- Hip bracket for a leg on the right of a walking robot. It joins the swing servo to the lift servo.
- Datum: the upright swing axis at the servo's mid-height; x points out along the leg.
- Lift axis: parallel to y, at x = 42, z = -2.
- Both servos: horn face 20.5 mm from the middle, four M2 on a 16 mm circle. Opposite, a washer ends at 20.4 and a 7.8 mm bush runs out to a flange at 24.7. Swing horn faces down, lift horn toward +y.
- Servo noses sweep a 15.4 mm radius; the lift servo is 32 mm wide behind its nose.
- Swing: up to 60 degrees each way. Lift: 90 down to 92 up.
- A floor plate ends 2.5 mm behind the swing axis, underside z = -20. A hood hangs at z = 33.
- Load: servo stall, 1.39 N m at either horn.
- Fifteen a year.

Two forks at right angles share one web: level cheeks grip the swing servo and upright cheeks the lift servo. The web stands between x = 17.5 and 23. That clears the swing servo's nose by 2.1 mm and leaves 19 mm to the lift axis, against the lift servo's half width of 16.

Each fork is 41 mm wide inside. The cheeks are 4 mm thick, so the bush's flange leaves a total of 0.3 mm end play. At stall each horn screw bears 1.39 / (4 x 0.008) = 43 N, which is 5.4 MPa on the cheek. The lower cheek passes 0.5 mm under the floor plate.

The bracket is PETG, printed on the swing fork's idler cheek, so that no running face lies on support. Both 8 mm pivot bores are reamed. The cheeks' tips widen by 0.5 mm a side to lead them over the servos, and a curved gusset carries the web into the lift cheeks.

The model, in CadQuery:

```python
"""Right coxa."""

import cadquery as cq

M2_CLEAR = 2.3
LEAD_IN = 0.5
HORN_PCD = 16
COXA = 42
HIP_Z, LIFT_Z = 63, 61
FORK_IN, CHEEK_T, IDLER_BORE, HORN_BORE = 20.5, 4, 8, 6
FORK_OUT = FORK_IN + CHEEK_T
COXA_EYE_R, WEB_FROM, WEB_TO = 11, 17.5, 23


def both_sides(half):
    """A whole outline from its half on +y."""
    return [(x, -y) for x, y in half] + half[::-1]


def drill_fork(body, horn_side):
    """Both cheeks of a fork; the plane lies midway, with z toward the horn. AX-12A horn: four M2 on a 16 circle."""
    holes = (
        cq.Workplane(horn_side)
        .workplane(offset=FORK_IN)
        .circle(HORN_BORE / 2)
        .polarArray(HORN_PCD / 2, 0, 360, 4)
        .circle(M2_CLEAR / 2)
        .extrude(CHEEK_T)
    )
    idler_side = cq.Plane(horn_side.origin, horn_side.xDir, horn_side.zDir * -1)
    return (
        body.cut(holes)
        .copyWorkplane(cq.Workplane(idler_side).workplane(offset=FORK_OUT))
        .cskHole(IDLER_BORE, IDLER_BORE + 2 * LEAD_IN, 90, depth=CHEEK_T)
    )


def fork_mouth(plane, tip, inward):
    """Widens a fork's gap to a lead-in at the tips of its cheeks."""
    half = sorted([(tip, FORK_IN + LEAD_IN), (tip + 3 * LEAD_IN * inward, FORK_IN)])
    return cq.Workplane(plane).polyline(both_sides(half)).close().extrude(FORK_OUT, both=True)


hand = 1

drop = LIFT_Z - HIP_Z
web = (
    cq.Workplane("XY")
    .polyline(both_sides([(-3, 10.5), (WEB_FROM - 4, 16), (WEB_FROM, FORK_IN), (WEB_TO - 1, FORK_OUT), (WEB_TO, FORK_OUT)]))
    .close()
    .extrude(FORK_OUT, both=True)
)
# bevel under the heel
bevel = (
    cq.Workplane("XZ")
    .polyline([(WEB_TO + 1, 1 - FORK_IN), (WEB_TO + 1, -FORK_OUT - 1), (WEB_TO - CHEEK_T - 1, -FORK_OUT - 1)])
    .close()
    .extrude(FORK_OUT + 1, both=True)
)
lift_fork = (
    cq.Workplane("XZ")
    .moveTo(WEB_TO, FORK_OUT)
    .threePointArc((WEB_TO + 7, drop + 16), (COXA, drop + COXA_EYE_R))
    .threePointArc((COXA + COXA_EYE_R, drop), (COXA, drop - COXA_EYE_R))
    .spline([(WEB_TO + 10, drop - 14.5), (WEB_TO + 3, drop - 18.5), (WEB_TO, drop - 18.5)], includeCurrent=True)
    .close()
    .extrude(FORK_OUT, both=True)
)
hip_gap = (
    cq.Workplane("XZ")
    .center(WEB_FROM - COXA / 2, 0)
    .rect(COXA, 2 * FORK_IN)
    .extrude(FORK_OUT, both=True)
    .edges("|Y")
    .fillet(1.5)
)
lift_gap = (
    cq.Workplane("XY")
    .center(WEB_TO + COXA / 2, 0)
    .rect(COXA, 2 * FORK_IN)
    .extrude(FORK_OUT, both=True)
    .edges("|Z")
    .fillet(1)
)

part = (
    cq.Workplane("XY")
    .circle(COXA_EYE_R)
    .extrude(FORK_OUT, both=True)
    .union(web)
    .cut(bevel)
    .union(lift_fork)
    .cut(hip_gap)
    .cut(fork_mouth("XZ", -COXA_EYE_R, 1))
    .cut(lift_gap)
    .cut(fork_mouth("XY", COXA + COXA_EYE_R, -1))
)
part = drill_fork(part, cq.Plane((0, 0, 0), (1, 0, 0), (0, 0, -1)))
part = drill_fork(part, cq.Plane((COXA, 0, drop), (1, 0, 0), (0, hand, 0)))

result = part
```
